- A pool hose pushes onto this part, which must turn endlessly so that the hose can't twist up.
- It stands on a flat plastic thrust washer, 44 mm outside and 34.6 mm inside. The washer's top is the datum.
- A fixed collar goes over it: a 44.7 mm room up to 3.1 mm, then a retaining face, then a bearing bore of 35.2 to 35.4 mm up to 12.5 mm, its lower edge bevelled out to 36.2 mm.
- Above that comes the push-on cuff of a 32 mm (1 1/4 inch) pool hose, which needs nearly 40 mm of seat.
- The hose can pull with 100 N along the axis. Inside there is up to 0.3 bar of suction and 4 m³/h or more of water.
- Wet, chlorinated, in the sun; no grease.
- Yearly need: 50,000.

PP runs wet without grease and resists pool chlorine, so the spigot is a single injection moulding, 51.5 mm long. The grade must be UV-stabilised, because plain PP turns brittle in the sun.

At its foot a shoulder 43.2 mm across and 2.6 mm thick is caught under the collar, with 0.5 mm of axial play. A 100 N pull spreads over the ring between 36.2 and 42.2 mm, about 370 mm², which is only 0.27 MPa. The stem has about 0.4 mm play a side in the bearing bore, so grit and slight ovality don't lock it. That gap lets in a little water.

The hose seat tapers from 34.3 to 32 mm over 37 mm, so the cuff starts easily and tightens as it is pushed on. The tip is rounded by 1.5 mm. The bore narrows from 29.8 to 27.8 mm, which keeps the wall at 2.1 to 2.5 mm along the seat.

The mould parts at the shoulder, so no seam runs along the seat for air or water to follow.

The model, in OpenSCAD:

```openscad
// Spigot.

$fn = 96;

STUB_S = 420;
BUSH_S = 434;
WASHER_T = 1.5;
JOURNAL_T = 2.6;
JOURNAL_R = 21.6;
// takes the push-on cuff of a 32 mm (1 1/4 inch) pool hose
SPIGOT_R = 17.3;
SPIGOT_TIP_R = 16;
SPIGOT_BORE = 14.9;
TIP_S = 473;
SPIGOT_S = STUB_S + WASHER_T;

function unit(v) = v / norm(v);

// The arc of radius r, as points, that rounds corner p between its neighbours a and b.
function arc(a, p, b, r, steps = 16) =
    let (
        u = unit(a - p),
        v = unit(b - p),
        angle = acos(u * v),
        centre = p + unit(u + v) * r / sin(angle / 2),
        start = p + u * r / tan(angle / 2) - centre,
        from = atan2(start[1], start[0]),
        sweep = sign(v[0] * u[1] - u[0] * v[1]) * (180 - angle)
    )
    [for (i = [0 : steps])
        centre + r * [cos(from + sweep * i / steps), sin(from + sweep * i / steps)]];

// A solid of revolution about z from its corners [r, z + zero]; rounds: [corner, radius].
module turned(profile, zero = 0, rounds = []) {
    corners = [for (p = profile) [p[0], p[1] - zero]];
    n = len(corners);
    rotate_extrude()
        polygon([
            for (i = [0 : n - 1])
                let (radius = [for (k = rounds) if (k[0] == i) k[1]])
                each len(radius) == 0
                    ? [corners[i]]
                    : arc(corners[(i + n - 1) % n], corners[i], corners[(i + 1) % n], radius[0])
        ]);
}

top = SPIGOT_S + JOURNAL_T;

turned(
    [
        [SPIGOT_BORE + 1, SPIGOT_S],
        [JOURNAL_R, SPIGOT_S],
        [JOURNAL_R - 0.1, top],
        [SPIGOT_R, top],
        [SPIGOT_R - 0.15, BUSH_S + 2],
        [SPIGOT_TIP_R, TIP_S],
        [SPIGOT_TIP_R - 2.1, TIP_S],
        [SPIGOT_BORE, SPIGOT_S + 1]
    ],
    SPIGOT_S,
    [[2, 0.4], [3, 0.3], [5, 1.5]]
);
```
